- Joins the magnet ring of an outrunner motor to its shaft and passes 38 N m, at up to 6,000 rpm.
- Datum: the shaft flange's lower face, on which this part sits. Up is toward the stator.
- Shaft: 20 mm pilot, and on a 44 mm circle six M6 threads from 0 degrees and three M4 threads at 30, 150 and 270 degrees. The M4 screws hold this part while the rotor is off.
- Magnet ring: 133 mm bore, 138 mm outside. Its lower end is 5 mm up, with three holes for M3, 9.5 mm up. The magnets begin 18 mm up and run 0.7 mm from the stator.
- Coils: 60 mm radius, from 13.5 mm up.
- The rotor's hub lies flat underneath, inside a 154 mm bore. It has six 24 mm air holes on a 96 mm circle, in line with the M6 threads. Three M5 stud ends, which stand out by 1 mm, and three 8 mm passages alternate on a 68 mm circle from 30 degrees. The passage at 90 degrees takes an actuator's lead in a rubber sleeve.
- The motor is cooled by air from below. 96 a year.

With only 0.7 mm between magnets and stator, the ring must run true to the shaft. I turn the bell in one piece from 7075, and cut the 20 mm pilot hole and the ring's spigot in the same set-up.

The floor is 4 mm thick and clamped between shaft flange and hub. Six 24 mm vents match the hub's. The floor is weakest on the 44 mm circle, where six 6.6 mm holes and three 9.1 mm countersinks leave at least 71 mm of it, and 38 N m shears it with at most 38,000 / 22 / 284 = 6.1 MPa, which is little for 7075. The thickness serves stiffness and the screw heads.

At the rim a 138 mm shoulder supports the ring's end. Above it a spigot of 132.94 mm, 9 mm high, leaves a thin gap for retaining compound, and three M3 threads in it secure the ring as well. Its 126 mm bore clears the coils by 3 mm, and its top stays 4 mm below the magnets.

The M4 holes are countersunk from below, so that the hub sits flat. The 8 mm holes clear the studs and continue the passages. The bell is anodised.

The part in build123d (millimetres):

```python
"""Motor bell. Heights count from a plane 419 mm below the brief's datum."""

import math
from build123d import *

CLEAR = {3: 3.4, 4: 4.5, 5: 5.5, 6: 6.6, 8: 9, 10: 11}
SINK = 2.24  # an ISO 10642 head, in diameters
BOND = 0.06
YOKE_R = (66.5, 69)
YOKE_Z = (424, 480)
YOKE_SCREW_Z = 428.5
YOKE_SCREWS = (0, 120, 240)
BELL_Z, BELL_T, BELL_SPIGOT_H, BELL_RIM_R, BELL_VENT_R, BELL_VENT = 415, 4, 9, 63, 48, 24
PILOT_D, BOLT_R, BOLT_COUNT = 20, 22, 6  # rotor flange: 6 x M6 on a 44 mm circle, 20 mm spigot
PILLAR_R = 34
PILLAR_ANGLES = (30, 150, 270)
PILLAR_HOLE = 8
UP = (Align.CENTER, Align.CENTER, Align.MIN)
DOWN = (Align.CENTER, Align.CENTER, Align.MAX)


def polar(r, angle):
    return r * math.cos(math.radians(angle)), r * math.sin(math.radians(angle))


def path(corners, shift=0.0):
    """Lines and arcs through the corners, moved to the left by shift."""
    points = [Vector(*c[:2]) for c in corners]
    ways = [(b - a).normalized() for a, b in zip(points, points[1:])]
    lefts = [Vector(-w.Y, w.X) for w in ways]
    edges, here = [], points[0] + lefts[0] * shift
    for k, corner in enumerate(corners[1:-1], 1):
        turn = math.atan2(ways[k - 1].cross(ways[k]).Z, ways[k - 1].dot(ways[k]))
        middle = (lefts[k - 1] + lefts[k]).normalized()
        apex = points[k] + middle * (shift / math.cos(turn / 2))
        radius = max(corner[2] - math.copysign(1, turn) * shift, 0) if len(corner) > 2 else 0
        reach = radius * math.tan(abs(turn) / 2)
        start, end = apex - ways[k - 1] * reach, apex + ways[k] * reach
        if (start - here).length > 1e-6:
            edges.append(Edge.make_line(here, start))
        if radius:
            crown = apex + middle * math.copysign(radius / math.cos(turn / 2) - radius, turn)
            edges.append(Edge.make_three_point_arc(start, crown, end))
        here = end
    return [*edges, Edge.make_line(here, points[-1] + lefts[-1] * shift)]


def region(corners, shift=0.0):
    """The face within a path."""
    edges = path(corners, shift)
    first, last = edges[0] @ 0, edges[-1] @ 1
    return Face(Wire(edges if (first - last).length < 1e-6 else [*edges, Edge.make_line(last, first)]))


def holes(points, d, depth=None, face=Plane.XY):
    """Holes from a face inward; without a depth they go through everything."""
    with Locations(face), Locations(*points):
        Cylinder(d / 2, depth or 4000, align=DOWN if depth else Align.CENTER, mode=Mode.SUBTRACT)


def radial(r, angle, z):
    """A face on a round wall, looking outward, with its y upward."""
    return Plane((*polar(r, angle), z), x_dir=(*polar(1, angle + 90), 0), z_dir=(*polar(1, angle), 0))


def wall_holes(r, angles, z, d, depth=12):
    with Locations(*[radial(r, a, z) for a in angles]):
        Cylinder(d / 2, depth, mode=Mode.SUBTRACT)


def countersinks(faces, size, depth):
    """Seats for ISO 10642 heads."""
    head = SINK * size + 0.1
    for face in faces:
        holes([(0, 0)], CLEAR[size], depth, face)
        with Locations(face):
            Cone(0, head / 2, head / 2, align=DOWN, mode=Mode.SUBTRACT)
            Cylinder(head / 2, 2, align=UP, mode=Mode.SUBTRACT)


FLANGE_BOLTS = [polar(BOLT_R, 360 * k / BOLT_COUNT) for k in range(BOLT_COUNT)]
BELL_SCREWS = [polar(BOLT_R, a) for a in PILLAR_ANGLES]
SHAFT_FLANGE_Z = BELL_Z + BELL_T


def bell_profile():
    """Outside from the open end down, then the hollow from the middle out."""
    spigot, top = YOKE_R[0] - BOND / 2, YOKE_Z[0] + BELL_SPIGOT_H
    outside = [(spigot - 0.5, top), (spigot, top - 1), (spigot, YOKE_Z[0]), (YOKE_R[1], YOKE_Z[0]), (YOKE_R[1], BELL_Z)]
    hollow = [(PILOT_D / 2, BELL_Z), (PILOT_D / 2, SHAFT_FLANGE_Z - 0.6), (PILOT_D / 2 + 0.6, SHAFT_FLANGE_Z), (BELL_RIM_R, SHAFT_FLANGE_Z, 2), (BELL_RIM_R, top)]
    return outside, hollow


BELL_VENTS = [polar(BELL_VENT_R, 360 * k / BOLT_COUNT) for k in range(BOLT_COUNT)]
PILLARS = [polar(PILLAR_R, a) for a in PILLAR_ANGLES]
PASSAGES = [polar(PILLAR_R, a + 180) for a in PILLAR_ANGLES]  # for cooling air and the actuator's lead
BELL_SEATS = [Plane((*p, BELL_Z), z_dir=(0, 0, -1)) for p in BELL_SCREWS]

with BuildPart() as bell:
    outside, hollow = bell_profile()
    revolve(Plane.XZ * region(outside + hollow), Axis.Z)
    holes(FLANGE_BOLTS, CLEAR[6])
    holes(BELL_VENTS, BELL_VENT)
    holes(PILLARS + PASSAGES, PILLAR_HOLE)
    countersinks(BELL_SEATS, 4, BELL_T)
    wall_holes(YOKE_R[0], YOKE_SCREWS, YOKE_SCREW_Z, 3)

result = bell.part
```
